Removable rear cover over the electronics bay of a darkroom cabinet. Datum: middle of its lower edge, x to the right seen from behind, y up, mm.

- Room: 400 wide, from y = -0.5, where the welded back ends, to 197.
- M4 threads in the cabinet at (-165, 187.5), (0, 187.5), (±121, 6.5) and (-135, 112).
- A mains inlet with a 31 x 34 flange, centred at (-164, 129) in a plate that lies against the cover's inner face from (-188, 18) to (-126, 173), stays on the cabinet when the cover comes off.
- So do the sockets, on a 27 x 121 plate behind the cover with M3 threads at (176, 65.5) and (176, 174.5). They lie between y = 86 and 164, up to 13 wide.
- Warm air from a small 12 V supply gets out. Fingers can't get in, and drips running down the outside stay out.
- An earth lead plugs on inside, at a stud at (0, 117), whose serrated washer, 8 across, sits on bare metal.
- 300 a year; no press dies.

Air has to leave, but neither fingers nor drips may enter, which calls for louvres. They need a forming tool, so the panel is made on a turret punch from 1.5 mm DC01, with the louvres formed last, and powder-coated.

There are six louvres, 60 mm long, in three columns and two rows. Each opens downward, so water running down the panel passes over it. The mouth is 3.5 mm high, too narrow for a finger, and together the mouths open about 6 x 53 x 3.5 = 1,100 mm².

The inlet and the sockets stay behind when the panel comes off, so it has windows for them: 41 x 75 mm for the inlet, and a round-ended slot of 21 x 96 mm for the sockets. The plates behind them close what the windows leave open, so no finger gets in there either. Inside, only the earth lead has to be unplugged.

The sheet is flat, 397 x 195.5 mm, with 3 mm upper corners. Five 4.5 mm and two 3.4 mm holes take the screws, and a 4 mm hole the pressed-in earth stud. The stud's thread and a spot 10 mm across round it on the inner face are masked from the powder, so that the earth reaches bare steel.

The part in build123d (millimetres):

```python
"""Service panel.

The origin is the middle of the inner face, 97.75 above the brief's datum, with z pointing outward.
Constants in Z are heights in the cabinet, where the panel's lower edge is at 448.
"""

from build123d import *

WIDTH, HEIGHT, FOOT = 400, 635, 10
DEPTH = 380
SHEET, THIN, THICK = 1.5, 1, 2  # sheet thicknesses; this panel is of the first
FIT, COAT = 0.4, 0.1  # play a side where one folded pan goes over another, and the room that powder takes on a face
TOP, MID, SIDE_X = FOOT + HEIGHT, DEPTH / 2, WIDTH / 2
INSIDE = WIDTH - 2 * SHEET
LENS_Y = MID
CEILING_Z = 466
HATCH, HATCH_Y, HATCH_LAP = (276, 262), 222, 17
CLEAR_M3 = 3.4
CLEAR_M4 = 4.5
SEAM_Z = 448
PANEL_CORNER = 3
PANEL_H = TOP - SHEET - SEAM_Z
LOUVRE_L, LOUVRE_W, LOUVRE_H = 60, 9, 5
LOUVRE_PITCH, LOUVRE_GRID, LOUVRE_Z = (76, 20), (3, 2), 606
INLET_X = -164
INLET_Z = 577
INLET_WINDOW = (41, 75)
PORT_X, PORT_Z, PORT_WINDOW, PORT_SCREWS = 176, 568, (21, 96), 109
SERVICE_LABEL_Z = 565
DOOR_W = WIDTH
DOOR_T = 20
FACE_Y, DOOR_GAP = DEPTH + THICK, 4.5
LINER_Y = FACE_Y + DOOR_GAP
HINGE_Z = (70, 238, 406)
HINGE_SCREWS = 25
LEAF_T = 4
HINGE_X, HINGE_Y = SIDE_X + LEAF_T, FACE_Y + DOOR_GAP / 2
SWITCH_X = -170
SWITCH_Z = 478
PIN_HOLE = 4.5
TABLE_W, TABLE_D, TABLE_H, TABLE_Z = 320, 280, 104, 42
PAN_Z = TABLE_Z + 58
PAN_H = 30
PAN_STANDOFF = 4
TUBES = 6
TUBE_PITCH = 36
RIDGE_TAB_X = 80
BALLAST = (110, 30, 22)
THERMOSTAT_SCREWS = 24
TABLE_INLET_X = -100
CLIP_X, CLIP_Z, CLIP_SLANT = 0, TABLE_Z + 38, 30
SLIDE_T = 12.7
SLIDE_Z = TABLE_Z + 20
RAIL_X = TABLE_W / 2 + SLIDE_T + SHEET
PLATE_T = 16
HEAD_COUNTERBORE = (9, 5.4)
HEAD_Z = TOP + PLATE_T
PCB_T = 1.6
BOARD_STANDOFF = 16
BOARD_Y = 2
BOARD_Z = 474
BOARD_HOLES = [(8, 5), (50, 5), (8, 54), (8, 124), (50, 124), (50, 80)]
BAR_Z = 340
BAR_STANDOFF = 6
BAR_HOLES = (-100, 0, 100)
UP, DOWN, RIGHT, LEFT, FRONT, REAR = (0, 0, 1), (0, 0, -1), (1, 0, 0), (-1, 0, 0), (0, 1, 0), (0, -1, 0)
BOTH = (1, -1)
CUT = Mode.SUBTRACT


def at(x, y, z, normal=UP, along=None):
    """A place whose z axis is normal and whose x axis is along."""
    return Plane((x, y, z), x_dir=along or (FRONT if normal[0] else RIGHT), z_dir=normal).location


def behind(seats, grip):
    """The far side of a joint, where its nut sits."""
    return [seat * Pos(0, 0, -grip) * Rot(180, 0, 0) for seat in seats]


COVER = at(0, HATCH_Y, CEILING_Z - SHEET, DOWN)
PANEL = at(0, 0, SEAM_Z + PANEL_H / 2, REAR)
GLASS_Z = TABLE_Z + TABLE_H
SLIDES = [at(s * TABLE_W / 2, MID, SLIDE_Z, (s, 0, 0)) for s in BOTH]
TUBE_Y = [LENS_Y + (i - (TUBES - 1) / 2) * TUBE_PITCH for i in range(TUBES)]
RIDGES = [at(0, y + TUBE_PITCH / 2, PAN_Z + THIN) for y in TUBE_Y[:-1]]
BALLASTS = [at(0, y + TUBE_PITCH / 2, PAN_Z, DOWN, LEFT) for y in TUBE_Y[::2]]
TABLE_REAR = LENS_Y - TABLE_D / 2
THERMOSTAT = at(0, LENS_Y + TUBE_PITCH, PAN_Z, DOWN)
CORD_CLIP = at(CLIP_X, TABLE_REAR, CLIP_Z, REAR) * Rot(0, 0, CLIP_SLANT)
CONTROL = at(SIDE_X - BOARD_STANDOFF, BOARD_Y, BOARD_Z, LEFT)
BARS = [at(s * (SIDE_X - BAR_STANDOFF), LENS_Y, BAR_Z, (-s, 0, 0), (0, 0, s)) for s in BOTH]
ROOF_SEATS = [at(x, -SHEET, TOP - 9.5, REAR) for x in (-165, 0)]
CEILING_SEATS = [at(s * 121, -SHEET, SEAM_Z + 6.5, REAR) for s in BOTH]
INLET_SEATS = [at(-135, -SHEET, 560, REAR)]
PANEL_SEATS = ROOF_SEATS + CEILING_SEATS + INLET_SEATS
PORT_SEATS = [at(PORT_X, -SHEET, PORT_Z + s * PORT_SCREWS / 2, REAR) for s in BOTH]
FOOT_SEATS = [at(s * (SIDE_X - 13), y, FOOT - 4, DOWN) for s in BOTH for y in (25, DEPTH - 20)]
RAIL_STUDS = [at(s * (RAIL_X - 24), y, FOOT) for s in BOTH for y in (30, DEPTH - 30)]
COVER_SEATS = [COVER * seat * Pos(0, 0, THIN) for seat in GridLocations(HATCH[0] + HATCH_LAP, HATCH[1] / 2 - 6, 2, 3)]
OUTER_SEATS = [slide * Pos(x, 0, SLIDE_T - 1.5) * Rot(180, 0, 0) for slide in SLIDES for x in (-155, 155)]
INNER_SEATS = [slide * Pos(x, 0, 1.5) for slide in SLIDES for x in (-100, 100)]
PAN_SEATS = [at(s * TABLE_W / 2, LENS_Y + k * 2 * TUBE_PITCH, PAN_Z + PAN_H / 2, (s, 0, 0)) for s in BOTH for k in BOTH]
FRAME_SEATS = [at(s * (TABLE_W / 2 + FIT + THIN), LENS_Y + k * 50, GLASS_Z - 10, (s, 0, 0)) for s in BOTH for k in BOTH]
RIDGE_SEATS = [ridge * Pos(s * RIDGE_TAB_X, s * TUBE_PITCH / 2, THIN) for ridge in RIDGES for s in BOTH]
BALLAST_SEATS = [ballast * Pos(s * (BALLAST[0] / 2 + 5), 0, 2) for ballast in BALLASTS for s in BOTH]
THERMOSTAT_SEATS, CLIP_SEATS = [THERMOSTAT * Pos(s * THERMOSTAT_SCREWS / 2, 0, THIN) for s in BOTH], [CORD_CLIP * Pos(0, 0, SHEET)]
JAMB_SEATS, LEAF_SEATS = ([at(HINGE_X, HINGE_Y + way * HINGE_SCREWS / 2, z + s * HINGE_SCREWS / 2, RIGHT) for z in HINGE_Z for s in BOTH]
                          for way in (-1, 1))
LINER_SEATS = [at(-DOOR_W / 2, LINER_Y + DOOR_T / 2, z, LEFT) for z in HINGE_Z]
HEAD_SEATS = [at(x, y, HEAD_Z - HEAD_COUNTERBORE[1]) for x, y in ((-108, 102), (-108, 220), (48, 170), (48, 220))]
BOARD_SEATS = [CONTROL * Pos(u, -v, PCB_T) for u, v in BOARD_HOLES]
BAR_SEATS = [bar * Pos(0, y, PCB_T) for bar in BARS for y in BAR_HOLES]
JAMB_STUDS = [at(s * (SIDE_X - 12), FACE_Y, z, REAR) for s in BOTH for z in (100, 250, 400, 590)]
ARCH_STUDS, LINTEL_STUDS, SILL_STUDS = ([at(s * x, FACE_Y, z, REAR) for s in BOTH] for x, z in ((70, TOP - 9.5), (90, CEILING_Z - 14), (90, FOOT + 14)))
FRONT_STUDS = JAMB_STUDS + ARCH_STUDS + LINTEL_STUDS + SILL_STUDS
BONDS = {**{f"to {name}": (at(x, y, CEILING_Z - SHEET), SHEET)
            for name, x, y in (("inlet", -105, 30), ("table", 50, 30), ("panel", -40, 30), ("front", 170, 310))},
         "to door": (at(SIDE_X, 335, 390, LEFT), SHEET), "door": (at(150, LINER_Y + SHEET, 280, REAR, UP), SHEET),
         "panel": (at(0, -SHEET, SERVICE_LABEL_Z, FRONT, LEFT), SHEET), "front": (at(50, FACE_Y, 490, REAR), THICK),
         "table": (at(TABLE_INLET_X - 25, LENS_Y - 2 * TUBE_PITCH + 22, TABLE_Z), SHEET), "pan": (at(-110, LENS_Y - TUBE_PITCH, PAN_Z + THIN, DOWN), THIN)}
EARTH_STUDS = {name: stud for name, (stud, t) in BONDS.items()}
CEILING_BONDS = list(BONDS)[:4]
CLINCH_HOLE = {"Clinch nut M4": 5.4, "Clinch nut M3": 4.2, "Stud": 4, "Earth stud": 4, "Board standoff": 4.2, "Bar standoff": 4.2,
               "Pan standoff": 7.1, "Door pin": PIN_HOLE}
BAR_FEET = [seat * Pos(0, 0, -PCB_T - BAR_STANDOFF) for seat in BAR_SEATS]
PRESSED = {
    "Right side-1": {"Earth stud": [EARTH_STUDS["to door"]], "Bar standoff": BAR_FEET[:3],
                     "Board standoff": [seat * Pos(0, 0, -PCB_T - BOARD_STANDOFF) for seat in BOARD_SEATS]},
    "Left side-1": {"Bar standoff": BAR_FEET[3:]},
    "Floor-1": {"Clinch nut M4": behind(FOOT_SEATS, 4 + SHEET), "Stud": RAIL_STUDS},
    "Roof-1": {"Clinch nut M4": behind(ROOF_SEATS, 2 * SHEET) + behind(HEAD_SEATS, PLATE_T - HEAD_COUNTERBORE[1] + SHEET)},
    "Service panel-1": {"Earth stud": [EARTH_STUDS["panel"]]},
    "Ceiling-1": {"Clinch nut M4": behind(CEILING_SEATS, 2 * SHEET) + behind(COVER_SEATS, THIN + SHEET),
                  "Earth stud": [EARTH_STUDS[name] for name in CEILING_BONDS]},
    "Inlet plate-1": {"Clinch nut M4": behind(INLET_SEATS, 2 * SHEET)},
    "Connector plate-1": {"Clinch nut M3": behind(PORT_SEATS, 2 * SHEET)},
    "Front panel-1": {"Stud": FRONT_STUDS, "Earth stud": [EARTH_STUDS["front"]]},
    "Door liner-1": {"Clinch nut M4": behind(LEAF_SEATS, LEAF_T + THIN + FIT + SHEET) + behind(LINER_SEATS, THIN + FIT + SHEET),
                     "Earth stud": [EARTH_STUDS["door"]], "Door pin": [at(SWITCH_X, LINER_Y + SHEET, SWITCH_Z, REAR)]},
    "Slide bracket-1": {"Clinch nut M4": behind(OUTER_SEATS[:2], 1.5 + SHEET)},
    "Slide bracket-2": {"Clinch nut M4": behind(OUTER_SEATS[2:], 1.5 + SHEET)},
    "Table housing-1": {"Clinch nut M4": behind(INNER_SEATS, 1.5 + SHEET) + behind(FRAME_SEATS, THIN + FIT + SHEET) + behind(CLIP_SEATS, 2 * SHEET),
                        "Earth stud": [EARTH_STUDS["table"]]},
    "Lamp pan-1": {"Pan standoff": [seat * Pos(0, 0, -SHEET - COAT - PAN_STANDOFF) for seat in PAN_SEATS], "Earth stud": [EARTH_STUDS["pan"]],
                   "Clinch nut M3": behind(RIDGE_SEATS + THERMOSTAT_SEATS, 2 * THIN) + behind(BALLAST_SEATS, 2 + THIN)}}


def holes(home, places, d, reach=6):
    """Round holes through the piece that stands at home."""
    with Locations(*[home.inverse() * place for place in places]):
        Cylinder(d / 2, 2 * reach, mode=CUT)


def clinch_holes(home, sheet):
    for fastener, places in PRESSED[sheet].items():
        holes(home, places, CLINCH_HOLE[fastener], 2)


def louvre_form():
    """The room that a louvre's tool sweeps: open along -y, falling to the other three sides."""
    with BuildPart() as form:
        with BuildSketch(Plane.YZ):
            Polygon((-LOUVRE_W / 2, 0), (LOUVRE_W / 2, 0), (-LOUVRE_W / 2, LOUVRE_H), align=None)
        extrude(amount=LOUVRE_L / 2, both=True)
        with BuildSketch(Plane.XZ):
            Trapezoid(LOUVRE_L, LOUVRE_H, 45, align=(Align.CENTER, Align.MIN))
        extrude(amount=LOUVRE_W / 2, both=True, mode=Mode.INTERSECT)
    return form.part


middle = PANEL.position.Z
with BuildPart() as panel:
    with BuildSketch() as outline:
        Rectangle(INSIDE, PANEL_H)
        fillet(outline.vertices().group_by(Axis.Y)[-1], PANEL_CORNER)
        with Locations((INLET_X, INLET_Z - middle)):
            RectangleRounded(*INLET_WINDOW, PANEL_CORNER, mode=CUT)
        with Locations((PORT_X, PORT_Z - middle)):
            SlotOverall(PORT_WINDOW[1], PORT_WINDOW[0], rotation=90, mode=CUT)
    extrude(amount=SHEET)
    for lift, mode in ((SHEET, Mode.ADD), (0, CUT)):
        with Locations((0, LOUVRE_Z - middle, lift)), GridLocations(*LOUVRE_PITCH, *LOUVRE_GRID):
            add(louvre_form(), mode=mode)
    holes(PANEL, PANEL_SEATS, CLEAR_M4)
    holes(PANEL, PORT_SEATS, CLEAR_M3)
    clinch_holes(PANEL, "Service panel-1")

result = panel.part
```
